- Seals a plastic lid to the flat top of a motor frame against water jets, where the power cable leaves. 60,000 a year.
- Datum: frame top, middle of the lid's front edge; distances run backward.
- Lid: 35 mm wide, 31.5 long, walls 1.8. It stops 1 mm above the frame on two standoffs, 4.6 mm across, 13.5 either side and 12 back.
- The frame ends at 29; the lid reaches past that joint. A rib across the lid, from 27 to 28.2, presses down ahead of it.
- Cable: 6.5 mm, its middle 4.6 above the frame. It leaves through an arch in the front wall, open at the bottom, 7.8 mm wide at the cable's middle and 8.2 at the lid's foot.
- Behind the arch, from 1.8 to 5.8, the lid squeezes a rubber block onto the frame, against the front wall and round the cable. The block has room to spread to 13.8 mm wide. From 7.1 to 10.1 a hexagon ring crimped on the cable, 10.4 mm across its corners, comes within 0.1 of the frame.
- Inside, wires rise through a 12 x 5 mm opening at 21.9. An earth terminal, 5.7 mm across, sits on bare metal 12.4 to one side, 23.5 back.
- Surfaces get hot.

A flat gasket would leave the arch open under the cable, so this one is moulded, in silicone for the heat, with a saddle standing on its front edge. The saddle is 7.9 mm wide and hollowed to the cable's round. The arch is 8.0 to 8.2 wide at that height, so up to 0.15 mm stays open on each side, and 0.65 over the cable. The saddle only breaks the jet; the rubber block behind it makes the seal.

The sheet is 1.3 mm thick. The standoffs let the lid press it to 1 mm, a squeeze of 23%. It shows 0.4 mm all round the lid.

One window, 31 mm wide and reaching from 1.8 to 26.7, keeps the frame bare for the rubber block, the cable's ring, the wires and the earth terminal. The rear band starts there, so the lid's rib presses it onto the frame ahead of the joint at 29, and water in that joint stays outside.

Round each screw a pad of 4.3 mm radius reaches into the window, with a 4.9 mm hole that clears the standoff. The mould parts at the flat underside.

The model, in CadQuery:

```python
"""Cap gasket. The white base under the power cap, with a saddle that closes the arch under the cable; z = 0 is the frame's top, drawn at its free thickness."""

import cadquery as cq

CAP_W = 35
CAP_L = 31.5
CAP_FROM = 53
CAP_WALL = 1.8
CAP_GASKET_T, CAP_GASKET_FREE, CAP_GASKET_PROUD = 1, 1.3, 0.4
SEAL_RIB_AT = 80  # presses the gasket onto the frame, ahead of the joint with the bracket
CAP_SCREW_X = 13.5
CAP_SCREW_AT = 65
CAP_STANDOFF_D = 4.6
ARCH_W, CABLE_HEIGHT = 7.8, 4.6  # the cable's middle above the frame
POWER_CABLE_D = 6.5
CAP_SCREWS = [(side * CAP_SCREW_X, CAP_SCREW_AT - CAP_FROM) for side in (-1, 1)]

low = (CAP_GASKET_T - CAP_GASKET_FREE) / 2
opening_l = SEAL_RIB_AT - CAP_FROM - CAP_WALL - 0.3

opening = (
    cq.Workplane("XY", origin=(0, CAP_WALL + opening_l / 2, low))
    .rect(CAP_W - 2 * CAP_WALL - 0.4, opening_l)
    .extrude(CAP_GASKET_FREE)
    .edges("|Z")
    .fillet(1)
)
rings = cq.Workplane("XY", origin=(0, 0, low)).pushPoints(CAP_SCREWS).circle(4.3).extrude(CAP_GASKET_FREE)
standoffs = (
    cq.Workplane("XY", origin=(0, 0, low))
    .pushPoints(CAP_SCREWS)
    .circle(CAP_STANDOFF_D / 2 + 0.15)
    .extrude(CAP_GASKET_FREE)
)
saddle = cq.Workplane("XY", origin=(0, 0.2, 0)).box(
    ARCH_W + 0.1, CAP_WALL - 0.2, 2.6, centered=(True, False, False)
)
cable = (
    cq.Workplane("XZ", origin=(0, -1, 0))
    .center(0, CABLE_HEIGHT)
    .circle(POWER_CABLE_D / 2 + 0.05)
    .extrude(-4)
)

gasket = (
    cq.Workplane("XY", origin=(0, CAP_L / 2, low))
    .rect(CAP_W + 2 * CAP_GASKET_PROUD, CAP_L + 2 * CAP_GASKET_PROUD)
    .extrude(CAP_GASKET_FREE)
    .edges("|Z")
    .fillet(1)
    .cut(opening)
    .union(rings)
    .cut(standoffs)
    .union(saddle)
    .cut(cable)
)

result = gasket
```
